A motor's power socket has to be clamped and sealed on a flat pad of the housing, and its plug latched. Measure from the pad's centre, x along the shaft toward the rear. M2 threads lie at x = −4.5 and 6.7 mm, y = ±13.7 mm. The socket's foot is 21 × 22 × 1 mm and lies on a 1.5 mm rubber gasket; its body, about 17 mm square and turned 45°, rises through the middle, with a tab 11.6 mm wide that reaches y = −10 mm. The plug has two latch arms that catch 8.1 mm above the pad, 9 mm either side of the centre, on a line turned 45° from x toward −y and set 0.7 mm off the centre, toward +x and +y. Free room is 14 mm rearward, 20 mm to each side and 12 mm forward, where the pad ends at a step 0.5 mm high. Coolant reaches the part, and cables tug at the plug. Production is 20,000 a year.

The latch posts are small and take the cable's tug, so I want metal with fine detail. Zinc die casting gives both, and nickel plating protects it from coolant.

The base is 23.8 × 37 mm and 4.4 mm high. It reaches 12 mm rearward but only 11.8 mm forward, as at 12 mm its front edge would have no gap at the pad's step. A recess in its underside is 2.2 mm deep: 1 mm for the socket's foot and 1.2 mm for the gasket. When the base lands on the pad the gasket is squeezed by 20%, however hard the screws are turned. An opening with 0.15 mm of play follows the socket's body.

Two posts, 2.9 × 3.8 mm, rise 7 mm above the base. Each has a barb that reaches 1.5 mm inward, with its catch 8.1 mm above the pad and a slope on top for the latch arm. A barb is an undercut, so there is a window in the base below each one. The die reaches up through it, and no slide is needed. The post's sides lean in by 1.5°, to leave the upper die. If the whole inner face did so, the lower die's core would stand 0.1 mm further out under the catch than at the window and would lock there. So the strip of that face below the barb leans 1° toward the socket instead, which leaves the catch 1.4 mm deep. The four screw heads are sunk by 1.3 mm.

The part in build123d (millimetres):

```python
"""Power base."""

from build123d import *

HANGING = (Align.CENTER, Align.CENTER, Align.MAX)
CLEARANCE = {2: 2.4, 2.5: 2.9, 3: 3.4}
CORE_DRAFT = 3.5
GASKET_ROOM = 1.2
BASE = (24, 37, 4.4)
BASE_R, BASE_DRAFT = 3.2, 2
STEP_GAP = 0.2  # off the front edge, which faces the pad's step
BASE_SCREWS = [(x, y) for x in (-4.5, 6.7) for y in (-13.7, 13.7)]
BASE_SINK_D, BASE_SINK = 6.2, 1.3
SOCKET_TURN = -45
HOOK_FROM, HOOK_T, HOOK_W, HOOK_H, HOOK_SHIFT = 10.5, 2.9, 3.8, 7, 0.7
BARB = (1.5, 2.4, 3.3)  # reach, width, height
STRIP_LEAN = 0.065  # 1 degree over the 3.7 below the barb
PLINTH = (16.4, 17, 4.5)
PLINTH_TAB = (11.6, 10)
FOOT = (21, 22, 1)


def plinth_outline(play):
    with BuildSketch() as outline:
        RectangleRounded(PLINTH[0] + 2 * play, PLINTH[1] + 2 * play, PLINTH[2] + play, rotation=SOCKET_TURN)
        with Locations((0, -PLINTH_TAB[1] / 2)):
            RectangleRounded(PLINTH_TAB[0] + 2 * play, PLINTH_TAB[1] + 2 * play, 1.5 + play)
        fillet([v for v in outline.vertices() if PLINTH_TAB[0] / 2 - 1e-4 < abs(v.X) < PLINTH_TAB[0] / 2 + 0.5 and -7 < v.Y < -4], 2 - play)
    return outline.sketch


def hook_places():
    return [Rot(0, 0, SOCKET_TURN) * Pos(0, HOOK_SHIFT) * Rot(0, 0, turn) * Pos(HOOK_FROM, 0, BASE[2]) for turn in (0, 180)]


def latch_hook():
    """A post whose barb points to -x; the plug's latch rides down the slope and catches under it."""
    reach, width, height = BARB
    with BuildPart() as hook:
        Box(HOOK_T, HOOK_W, HOOK_H, align=(Align.MIN, Align.CENTER, Align.MIN))
        draft(hook.faces().sort_by(Axis.Z)[1:-1], Plane.XY, 1.5)
        fillet(hook.edges().group_by(Axis.Z)[-1].sort_by(Axis.X)[-1], 1.7)
        with BuildSketch(Plane.XZ) as barb:
            # the strip below the barb leans toward the socket, so that the die's core draws out downward
            Polygon((0.3, HOOK_H), (-0.1, HOOK_H), (-reach, HOOK_H - height + 1.2), (-reach, HOOK_H - height),
                    (-STRIP_LEAN, HOOK_H - height), (0, 0), (0.3, 0), align=None)
            catch, nose = barb.vertices().group_by(Axis.X)[0].sort_by(Axis.Y)
            fillet(nose, 2)
            fillet(catch, 0.4)
        extrude(amount=width / 2, both=True)
    return hook.part


hook = latch_hook()
with BuildPart() as base:
    with BuildSketch():
        with Locations((STEP_GAP / 2, 0)):
            RectangleRounded(BASE[0] - STEP_GAP, BASE[1], BASE_R)
    extrude(amount=BASE[2], taper=BASE_DRAFT)
    fillet(base.edges().group_by(Axis.Z)[-1], 0.3)
    # the recess that clamps the socket's foot on the gasket
    with BuildSketch():
        RectangleRounded(FOOT[0] + 0.5, FOOT[1] + 0.5, 3.2)
    extrude(amount=GASKET_ROOM + FOOT[2], taper=CORE_DRAFT, mode=Mode.SUBTRACT)
    extrude(plinth_outline(0.15), amount=BASE[2], mode=Mode.SUBTRACT)
    with Locations(*hook_places()):
        # the die reaches under each barb through a window
        Box(3, BARB[1] + 1, BASE[2], align=(Align.MAX, Align.CENTER, Align.MAX), mode=Mode.SUBTRACT)
        add(hook)
    with Locations(*[(x, y, BASE[2]) for x, y in BASE_SCREWS]):
        Cone(BASE_SINK_D / 2 - 0.1, BASE_SINK_D / 2, BASE_SINK, align=HANGING, mode=Mode.SUBTRACT)
        Cone(CLEARANCE[2] / 2, CLEARANCE[2] / 2 + 0.2, BASE[2], align=HANGING, mode=Mode.SUBTRACT)

result = base.part
```
